- Job: guides the sliding arm of a small 3D printer and houses its belt drive. Bolted face to face behind a front half that rides the lift.
- Datum: the motor's axis on the joint face; x right, z up, depth rearward, mm.
- Arm rods: 8 diameter, along x, at z ±28.5, depth 7.5. Four bushes, 15 × 24, centred at x ±28.
- Pulley: 16 across the flanges, on the axis, depth 4 to 20. Belt 6 wide, mid-depth 15.5, leaving both sides 6.8 below the axis.
- Idler bearings: 13 × 5 on M4 screws, at x ±14.75, z 0, each with two 0.8 washers under it.
- Lift screw: M6 at x −6.5, 2 in front of the joint; nut 10 across flats, 5.2 high, top at z −13.
- NEMA 17 screws pass through, as do two M3 screws at (6, ±17) that hold the halves together while the motor is out. Dowel pins, 4 mm, at (22, −7.5) and (−22, 7.5).
- Belt pull: 27 N at stall.
- 20 a year.

Bushes on one side and the belt on the other suit a board routed from both faces: 19 mm plywood, 88 × 80.

On the joint face the bush pockets are 15 deep, so the bushes end flush and the front half closes them in. Shallow recesses, 2 mm for the screw and 4 mm for the nut, clear what projects from the front half.

The belt's way is cut 7.6 deep in the rear face, open at both sides. Belt and idlers can be reached without parting the halves. An 18 mm hole passes the pulley with 1 mm all round.

The idlers' lock nuts sit in slots 7 deep on the joint face, leaving 4.4 mm of wood under the screws' pull. The slots keep the nuts from turning, as no spanner reaches them once the halves are closed. The pin holes are reamed to 3.95 for a press fit, because they set the arm square to the lift.

The part in CadQuery (millimetres):

```python
"""Carriage back. Its outer (rear) face lies on z = 0 and its joint face on z = 19; y is up.

Names ending in _Y, X_IDLER_FLOOR and the second figure of Z_SCREW are depths from the lift rods' axes, 7.5 in front of the joint face.
"""

import math
import cadquery as cq

PLY = 19  # birch plywood, bought to 19 +-0.3; the screws are too long for 18 mm sheet
RELIEF_R = 2  # router's corner relief
ROD_GROOVE = 9.2
BUSH_D, BUSH_L = 15, 24  # LM8UU
M3_CLEAR = 3.4
M4_CLEAR = 4.5
WOOD_PILOT = 2.1
M4_WASHER_T = 0.8
MOTOR_PITCH = 31
BELT_BAND = 0.62
IDLER_D, IDLER_W = 13, 5  # 624
Z_SCREW = (-6.5, 5.5)
CARRIAGE_W, CARRIAGE_H, CARRIAGE_R = 88, 80, 6
PARTING_Y = BUSH_D / 2  # the plates lie face to face, and each covers the other's bushes
BUSH_SEAT_W = BUSH_D - 0.05  # a push fit
BACK_Y = PARTING_Y + PLY
PLATE_PIN, PLATE_PIN_D, PLATE_PIN_L = (22, -7.5), 4, 16  # two dowel pins keep the X bushes square to the Z bushes
PLATE_PIN_HOLE, PLATE_PIN_DEPTH = PLATE_PIN_D - 0.05, PLATE_PIN_L / 2 + 0.5  # reamed
PLATE_SCREW = (6, 17)
X_BUSH_X = 28
SCREW_GROOVE = 8
NUT_FLATS, NUT_H, NUT_TOP = 10, 5.2, -13  # M6
NUT_RELIEF_D = WOOD_PILOT  # small corner reliefs leave its seat two flat walls that keep it from turning
PULLEY_HOLE = 18
X_IDLER_X = 14.75
NUT_SINK = 7
X_BELT_Y = 23
IDLER_R = IDLER_D / 2 + BELT_BAND / 2
X_IDLER_FLOOR = X_BELT_Y - IDLER_W / 2 - 2 * M4_WASHER_T
X_BELT_DEPTH = BACK_Y - X_IDLER_FLOOR
X_ROD_Y = BUSH_D
X_ROD_Z = 28.5
X_RODS = [(X_ROD_Y, X_ROD_Z), (X_ROD_Y, -X_ROD_Z)]
PLATE_SCREWS = [(PLATE_SCREW[0], s * PLATE_SCREW[1]) for s in (-1, 1)]
PLATE_PINS = [(s * PLATE_PIN[0], s * PLATE_PIN[1]) for s in (-1, 1)]
X_IDLERS = [(-X_IDLER_X, 0), (X_IDLER_X, 0)]
X_BUSHES = [(s * X_BUSH_X, z) for _, z in X_RODS for s in (-1, 1)]


def motor_screws(at=(0, 0)):
    return [(at[0] + a * MOTOR_PITCH / 2, at[1] + b * MOTOR_PITCH / 2) for b in (-1, 1) for a in (-1, 1)]


def nut_slots(plane, places, flats, turn=90):
    """Routed slots that keep hexagon nuts from turning."""
    width = flats + 0.1
    return plane.pushPoints(places).slot2D(0.6 * flats + width, width, turn)


def reliefs(places, w, h, r=RELIEF_R):
    """Where the cutter plunges to clear the corners of square seats."""
    back = r * math.cos(math.radians(45))
    return [(x + a * (w / 2 - back), y + b * (h / 2 - back)) for x, y in places for a in (-1, 1) for b in (-1, 1)]


NUT_SEAT = ([(Z_SCREW[0], NUT_TOP - NUT_H / 2)], NUT_FLATS + 0.3, NUT_H)
NUT_RELIEFS = reliefs(*NUT_SEAT, NUT_RELIEF_D / 2)
NUT_CORNER = NUT_FLATS / 2 / math.cos(math.radians(30)) + 0.3
NUT_SEAT_DEPTH = Z_SCREW[1] + NUT_CORNER - PARTING_Y

plate = (
    cq.Workplane("XY")
    .rect(CARRIAGE_W, CARRIAGE_H)
    .extrude(PLY)
    .edges("|Z")
    .fillet(CARRIAGE_R)
)

# The pockets in the carriage back's inner face
plate = (
    plate.faces(">Z")
    .workplane(origin=(0, 0, PLY))
    # Z screw groove
    .pushPoints([(Z_SCREW[0], 0)])
    .rect(SCREW_GROOVE, CARRIAGE_H + 8)
    .cutBlind(-(Z_SCREW[1] + SCREW_GROOVE / 2 - PARTING_Y))
    # Z nut seat
    .pushPoints(NUT_SEAT[0])
    .rect(*NUT_SEAT[1:])
    .cutBlind(-NUT_SEAT_DEPTH)
)
# idler nut seats
plate = nut_slots(plate, X_IDLERS, 7).cutBlind(-NUT_SINK)
plate = (
    plate
    # X rod grooves
    .pushPoints([(0, z) for _, z in X_RODS])
    .rect(CARRIAGE_W + 8, ROD_GROOVE)
    .cutBlind(-(X_ROD_Y - PARTING_Y + ROD_GROOVE / 2))
    # X bush seats
    .pushPoints(X_BUSHES)
    .rect(BUSH_L, BUSH_SEAT_W)
    .cutBlind(-BUSH_D)
)

# The pocket in the carriage back's outer face
x_belt_way = (
    cq.Workplane("XY")
    .pushPoints([(0, -IDLER_R - 0.4)])
    .rect(CARRIAGE_W + 8, 5)
    .extrude(X_BELT_DEPTH)
    .pushPoints([(0, 0)])
    .slot2D(2 * X_IDLER_X + PULLEY_HOLE, PULLEY_HOLE)
    .extrude(X_BELT_DEPTH)
)

plate = (
    plate.cut(x_belt_way)
    .pushPoints(NUT_RELIEFS)
    .hole(NUT_RELIEF_D, NUT_SEAT_DEPTH)
    .pushPoints(reliefs(X_BUSHES, BUSH_L, BUSH_SEAT_W))
    .hole(2 * RELIEF_R, BUSH_D)
    .pushPoints(PLATE_PINS)
    .hole(PLATE_PIN_HOLE, PLATE_PIN_DEPTH)
    .pushPoints([(0, 0)])
    .hole(PULLEY_HOLE)
    .pushPoints(motor_screws() + PLATE_SCREWS)
    .hole(M3_CLEAR)
    .pushPoints(X_IDLERS)
    .hole(M4_CLEAR)
)

result = plate
```
